Two 1.8 mm cables reach the rear face of a small positioning stage, and this part covers their solder joints, leads both out at the +y side and stops any pull on them; 300 are needed a year, for room air. Measured from the centre of that face, it is held by two M2 cap screws at y ±15 mm, and has to clear a 16 x 8.4 mm circuit board and an earth tag at y -10.5 mm that stands 4.5 mm off the face. Each cable wears a crimped metal collar, 3 mm across and 3 mm long, and further out a silicone sleeve, 2.4 mm across and 9 mm long; the face is 50 x 12 mm, there is 8 mm of depth behind it, and the cover must come off with the cables still soldered.

To lift off over soldered cables, the cover's hollow and cable seats must open toward the stage. It is a block of 6061-T6, 38 x 11 x 6.5 mm, milled from bar in two set-ups and tumbled.

Two grooves 2.1 mm wide run out at the +y side. They squeeze the 2.4 mm sleeves by 0.3 mm, which steadies the cables, and the 3 mm collars can't enter them, so a pull stops at the collar. The collars sit in nests 3.2 mm wide and deep.

The hollow is 5 mm deep, which clears the earth tag by 0.5 mm. It is stepped: 26 mm long down to 3.2 mm, then 24 mm long. The deep part so ends 0.85 mm short of the screws' counterbores, where a straight 26 mm pocket would break into them. The long walls are 0.9 mm thick. The thinnest place is 0.75 mm, between a screw hole and the grooves.

CAD program (OpenSCAD, mm):

```openscad
// Cable cover. The origin is the centre of the stage's rear face; x here is the brief's y.
// The open side is at z = 0, against the stage, and the cover lies below it.

$fn = 96;

EDGE = 0.25;
M2_CLEAR = 2.4;
COVER_SCREWS = [-15, 15];
COVER_W = 38;
COVER_H = 11;
COVER_T = 6.5;
HOLLOW_W = 9.2;
HOLLOW_R = 2.25;
COVER_BORE = 4.3;  // ISO 4762 M2
COVER_BORE_DEPTH = 2.5;
GROOVE_W = 2.1;  // squeezes each cable in its sleeve by 0.3
GROOVE_DEPTH = 2.7;
GROOVE_PITCH = 6;
NEST = 3.2;  // the collar's seat, as wide as deep
NEST_R = 1.1;
NEST_END = 14;
HOLLOW_STEPS = [[26, NEST], [24, 5]];  // length and depth: the deep part ends short of the counterbores
eps = 0.01;

module rounded_rectangle(length, width, r) {
    offset(r = r)
        square([length - 2 * r, width - 2 * r], center = true);
}

module outline() {
    hull() {
        square([COVER_W - 2 * EDGE, COVER_H], center = true);
        square([COVER_W, COVER_H - 2 * EDGE], center = true);
    }
}

module body() {
    hull() {
        translate([0, 0, EDGE - COVER_T])
            linear_extrude(COVER_T - EDGE)
                outline();
        translate([0, 0, -COVER_T])
            linear_extrude(eps)
                offset(delta = -EDGE)
                    outline();
    }
}

// Cuts a 2D shape into the top face
module pocket(depth) {
    translate([0, 0, -depth])
        linear_extrude(depth + eps)
            children();
}

module counterbore_hole() {
    translate([0, 0, -COVER_T - eps]) {
        cylinder(d = M2_CLEAR, h = COVER_T + 2 * eps);
        cylinder(d = COVER_BORE, h = COVER_BORE_DEPTH + eps);
    }
}

difference() {
    body();

    // Shallow part of the hollow, with the collars' seats
    pocket(NEST) {
        rounded_rectangle(HOLLOW_STEPS[0][0], HOLLOW_W, HOLLOW_R);
        for (y = [-GROOVE_PITCH / 2, GROOVE_PITCH / 2])
            translate([NEST_END - NEST, y])
                rounded_rectangle(2 * NEST, NEST, NEST_R);
    }

    // Deep part of the hollow
    pocket(HOLLOW_STEPS[1][1])
        rounded_rectangle(HOLLOW_STEPS[1][0], HOLLOW_W, HOLLOW_R);

    // Cable grooves, out through the +x end
    pocket(GROOVE_DEPTH)
        for (y = [-GROOVE_PITCH / 2, GROOVE_PITCH / 2])
            translate([COVER_W / 2, y])
                square([COVER_W, GROOVE_W], center = true);

    for (x = COVER_SCREWS)
        translate([x, 0, 0])
            counterbore_hole();
}
```
